A plastic cutting disc is to be mounted on a motor shaft, running true at 2,800 rpm. Heights are from the disc's upper face. The shaft is 8 mm thick and ends 1 mm below that face; it has a closed flat, 5 mm long, centred at 8.6 mm and 3.2 mm from the axis. The disc is 4 mm thick there, with a 14.1 mm centre hole and three 4.3 mm holes at 12.5 mm radius. The motor's carrier begins at 13 mm, and a guard with a 36.4 mm hole must pass over the hub. The motor drives with 0.19 N m and brakes with up to 0.64 N m, both ways. Wet clippings reach it. 30,000 are made yearly.

Running true is the main demand, so the bore, the face for the disc and the pilot that centres it are turned in one chucking. 6061-T6 aluminium cuts fast, is light and stands wet grass.

The bore is 8.02 mm. The pilot is 14 mm across and 2.8 mm long, so it stays inside the disc's 4 mm. The flange is 35 mm, just under the guard's hole, and 6 mm thick, which gives its three M4 threads 6 mm of grip in aluminium.

Above it a boss of 18.4 mm ends at 12.5 mm, 0.5 below the carrier. It holds an M4 set screw at 8.6 mm, on the shaft's flat. Braking is the worst load: at a friction of 0.15 over radii of 3.2 and 4 mm, 0.64 N m needs about 590 N of clamping, which an M4 set screw gives. Since the flat is closed at both ends, the hub can't slide off even if the screw loosens a little.

The part in build123d (millimetres):

```python
"""Disc hub. z points up, and the disc's upper face lies at z = 49."""

import math
from build123d import *

DRAFT = 1


def tan(degrees):
    return math.tan(math.radians(degrees))


def polar(r, degrees):
    return r * math.cos(math.radians(degrees)), r * math.sin(math.radians(degrees))


def turned(*points):
    """A solid of revolution about z, from points (radius, z)."""
    return Solid.revolve(Face(Wire.make_polygon([(r, 0, z) for r, z in points])), 360, Axis.Z)


def boss(r, root, tip, draft=DRAFT):
    """A drafted peg of radius r at its tip."""
    return turned((0, root), (r + abs(tip - root) * tan(draft), root), (r, tip), (0, tip))


def bore(d, z0, z1):
    return boss(d / 2, z0, z1, 0)


def sideways(side, x=0, y=0, z=0):
    """A place whose z points out to that side."""
    return Pos(side * x, y, z) * Rot(0, 0, 90 - 90 * side) * Rot(0, 90, 0)


HUB_FACE = 49
HUB_FLANGE = 6
HUB_SCREW_R = 12.5
SET_SCREW_Z = 57.6
CUTTER_SHAFT = 8
HUB_SCREWS = [polar(HUB_SCREW_R, 60 + 120 * k) for k in range(3)]
HUB_BORE = CUTTER_SHAFT + 0.02
HUB_PROFILE = [(6.6, HUB_FACE - 2.8), (7, HUB_FACE - 2.4), (7, HUB_FACE), (17.5, HUB_FACE), (17.5, HUB_FACE + HUB_FLANGE), (9.2, HUB_FACE + HUB_FLANGE), (9.2, 61), (8.7, 61.5)]

r, low, high = HUB_BORE / 2, HUB_PROFILE[0][1], HUB_PROFILE[-1][1]
with BuildPart() as hub:
    add(turned((r, low), *HUB_PROFILE, (r + 0.4, high), (r, high - 0.4)))
    add([*(Pos(x, y) * bore(4, HUB_FACE - 1, HUB_FACE + HUB_FLANGE + 1) for x, y in HUB_SCREWS), sideways(1, z=SET_SCREW_Z) * bore(4, 0, 12)], mode=Mode.SUBTRACT)

result = hub.part
```
